The bottom member of a welded C-frame carries everything above it and holds a reflector at its tip. Distances are from its rear end, along the centre line.

- Rear end: welded to an upright 130 mm square.
- On top: a second 130 mm square upright, from 289 to 419 mm.
- Underneath: two carriage plates, each 260 mm long, centred at 415 and 1,165 mm.
- Reflector feet on top: M5 screws at 1,725 and 1,949 mm, 42 mm to the near side and 14 mm to the far side.
- Side covers: one M6 screw per side at 145 and 1,445 mm, at mid-height.
- The tip, with its closing plate of 3 mm, is at 1,991 mm.

The front carriage pushes up with about 720 N, which bends the arm by up to 540 N m at the second upright. Keep the bend between them under 0.2 mm. Indoor use; 25 a year.

Stiffness decides this arm. I take S235 square tube of 130 × 3 mm, which matches the uprights so that the welds run along flush faces. Its second moment is 4.0e6 mm⁴. Over the 746 mm from the front carriage to the upright, 720 N bends it 0.12 mm; an 80 × 3 tube would give about 0.5 mm. Stress is only 9 MPa.

The tube is sawn square to 1,988 mm. Its inside is out of reach after welding, so every screw gets a blind rivet nut: 7 mm holes for M5 and 9 mm for M6, countersunk so that the heads lie flush under covers and feet. They are drilled on the finished frame, because welding would pull earlier holes out of line.

An 8 mm vent underneath, 100 mm from the rear end and clear of the carriage plates, lets air out of the closed tube.

CAD program (CadQuery, mm):

```python
"""Lower arm."""

from itertools import product as grid
import cadquery as cq

RIVET_NUT, RIVET_NUT_HEAD, RIVET_NUT_NECK = {5: 7, 6: 9}, 1, 6  # diameter by thread


def pair(half, middle=0):
    return (middle - half, middle + half)


VENT_D = 8  # vents of the closed tubes
ARM, ARM_WALL, ARM_R = 130, 3, 6  # tube under the covers
CAP_T = 3
C_REAR = 1335
LOWER_TIP = -786
LOWER_ARM_L = C_REAR - ARM - LOWER_TIP - CAP_T
LOWER_ARM_X = C_REAR - ARM
TIP_SCREW_X = -240
LOWER_COVER_SCREWS = [(x - LOWER_ARM_X, 0) for x in (TIP_SCREW_X, 1060)]
HEAD_X = -632
WEDGE_SCREWS = [(x - LOWER_ARM_X, y) for x, y in grid(pair(112, HEAD_X), (-42, 14))]


def side(way):
    """Workplane on the side of the tube that faces way."""
    origin = tuple(ARM / 2 * v for v in way)
    return cq.Workplane(cq.Plane(origin=origin, xDir=(1, 0, 0), normal=way))


def rivet_nut_holes(body, way, points, m):
    d = RIVET_NUT[m]
    return (
        body.copyWorkplane(side(way))
        .pushPoints(points)
        .cskHole(d, d + 2 * RIVET_NUT_HEAD, 90, depth=RIVET_NUT_NECK)
    )


def square_bar(size, r):
    return cq.Workplane("YZ").rect(size, size).extrude(-LOWER_ARM_L).edges("|X").fillet(r)


arm = square_bar(ARM, ARM_R).cut(square_bar(ARM - 2 * ARM_WALL, ARM_R - ARM_WALL))

arm = rivet_nut_holes(arm, (0, 0, 1), WEDGE_SCREWS, 5)
for way in ((0, -1, 0), (0, 1, 0)):
    arm = rivet_nut_holes(arm, way, LOWER_COVER_SCREWS, 6)

result = arm.copyWorkplane(side((0, 0, -1))).pushPoints([(-100, 0)]).hole(VENT_D, 2 * ARM_WALL)
```
